Four of these hold the glass pane of a writing board to its wall mounts, and they are the only part of the mounts seen from the front.

Distances run from the pane's front face toward the wall.

- The pane has a 17 mm hole, opening to 18 mm at the face.
- Behind it stands a steel barrel: plain bore of 10.3 mm from 0.5 to 5.7 mm, then M10 x 1.5 with full thread to 17.7 mm.
- A wall screw's head begins at 21.2 mm and must not be touched; leave 1 mm or more.
- A rubber ring, 26.5 mm across with a 9.6 mm hole, lies between this part and the glass and is 0.85 mm thick when squeezed.
- At least 10 mm of thread must engage.
- It is tightened and undone by hand, without tools.
- The pane pulls it forward with no more than 10 N.
- Wiped daily with water or alcohol.
- 80,000 a year.

The 10 N pull is nothing to an M10 thread, so grip, cover and reach settle the shape. I turn head and stud as one piece from stainless 303 bar, which stands daily wiping and needs no plating.

The head is 27 mm across. Centred, it covers the glass hole, 18 mm wide at the face, by 4.5 mm all round, and it hides the edge of the rubber ring. Its 9 mm height gives fingers something to turn.

The stud is 18 mm long. Its shoulder sits 0.85 mm in front of the glass, so the tip reaches 17.15 mm: 11.45 mm into the thread, 10.45 mm of it at full diameter behind the 1 mm tip chamfer. That leaves 4 mm to the wall screw's head.

A 0.5 mm radius joins stud and head. The front rim has a 0.6 mm chamfer for the fingers and the rear rim one of 0.3 mm.

CAD program (CadQuery, mm):

```python
"""Cap. z = 0 is the head's rear face, 0.85 mm in front of the glass; +z points away from the wall."""

import cadquery as cq

EDGE = 0.3  # chamfer on machined edges
CAP_D, CAP_H, CAP_EDGE = 27, 9, 0.6
THREAD = 10
STUD_L = 18
STUD_TIP = 1
STUD_ROOT = 0.5

stud = (
    cq.Workplane("XY")
    .circle(THREAD / 2)
    .extrude(-STUD_L)
    .faces("<Z")
    .chamfer(STUD_TIP)
)

cap = (
    cq.Workplane("XY")
    .circle(CAP_D / 2)
    .extrude(CAP_H)
    .faces("<Z")
    .chamfer(EDGE)
    .faces(">Z")
    .chamfer(CAP_EDGE)
    .union(stud)
)

# the root of the stud, where it meets the cap
root = cq.selectors.BoxSelector(
    (-THREAD, -THREAD, -1), (THREAD, THREAD, 1), boundingbox=True
)
result = cap.edges(root).fillet(STUD_ROOT)
```
